- Holds one end of a moving cable loom on a mower's chassis.
- It stands on the top flange of a sheet-steel tub. The flange is 2.5 mm thick and runs 25 mm back from the tub's front face. The bend between them has an outside radius of 5 mm, so the flange's top is flat only from 5 mm behind that face.
- Datum: front face and flange top; x rearward, z up.
- A P-clip for the 20 mm loom is held by an M5 screw at x -13.2, z 9.7, driven from the left. Its foot is 12 mm wide.
- The loom bends as the cutting deck rises, and twists the clip with about 0.5 N m.
- A drive motor is lowered past during assembly: behind x 15 nothing may stand higher than z 13.
- Only one side can be reached with a tool.
- Make 300 a year.

The screw sits ahead of the tub, where there is no sheet, so the tab has to overhang. A flat laser-cut plate on edge is stiff in that direction.

- I use 4 mm S235 with the M5 thread cut straight into it. That gives five turns of thread and needs no nut on the side that can't be reached.
- The foot reaches 22 mm back over the flange. Its first 5 mm lie over the bend, so it is welded along the 17 mm behind that. The nose overhangs the tub by 23 mm.
- Round the screw the plate is 20 mm wide, so the clip's 12 mm foot is supported across its width there.
- The back slopes from z 19.7 at the nose down to z 6 at the rear end. At x 15 it is under 10 mm high, so the motor passes.
- The corners near the loom are rounded to 5 mm, so they don't cut it.

The part in build123d (millimetres):

```python
"""Clip tab. It stands on the tub's top flange. Its back slopes, so that the gearmotor passes on its way in.
The origin is the screw's axis on the plate's left face, 13.2 ahead of the tub's front face and 9.7 above the flange.
x runs rearward, y up and z to the left."""

import math
from build123d import *

TUB_X0 = 96
TUB_TOP_Z = 262
TUB_GROMMET_Z = 232
DECK_T = 4
KNEE_X, KNEE_R, KNEE_TURN = 104, 45, 60  # the fixed bend from the tub's clip into its grommet
P_CLIP_W = 12
P_CLIP_REACH = 24
CLIP_TAB_FOOT, CLIP_TAB_NOSE = 22, 10


def outline(*corners):
    """A flat shape through corners (u, v) or (u, v, radius)."""
    with BuildSketch() as shape:
        Polygon(*[c[:2] for c in corners], align=None)
        for u, v, radius in [c for c in corners if len(c) == 3]:
            fillet(shape.vertices().sort_by_distance((u, v, 0))[0], radius)
    return shape.sketch


def polar(radius, angle, centre=(0, 0)):
    return centre[0] + radius * math.cos(math.radians(angle)), centre[1] + radius * math.sin(math.radians(angle))


KNEE_END = polar(KNEE_R, -90 - KNEE_TURN, (KNEE_X, TUB_GROMMET_Z + KNEE_R))
TUB_CLIP = polar(P_CLIP_W / 2, 180 - KNEE_TURN, KNEE_END)
TAB_SCREW = polar(P_CLIP_REACH, 90 - KNEE_TURN, TUB_CLIP)

reach, foot, nose = TUB_X0 + CLIP_TAB_FOOT - TAB_SCREW[0], TUB_TOP_Z - TAB_SCREW[1], CLIP_TAB_NOSE
with BuildPart() as plate:
    with BuildSketch():
        add(outline((reach, foot), (reach, foot + 6), (nose, nose, 5), (-nose, nose, 5), (-nose, foot, 5)))
        Circle(5 / 2, mode=Mode.SUBTRACT)  # M5
    extrude(amount=-DECK_T)

result = plate.part
```
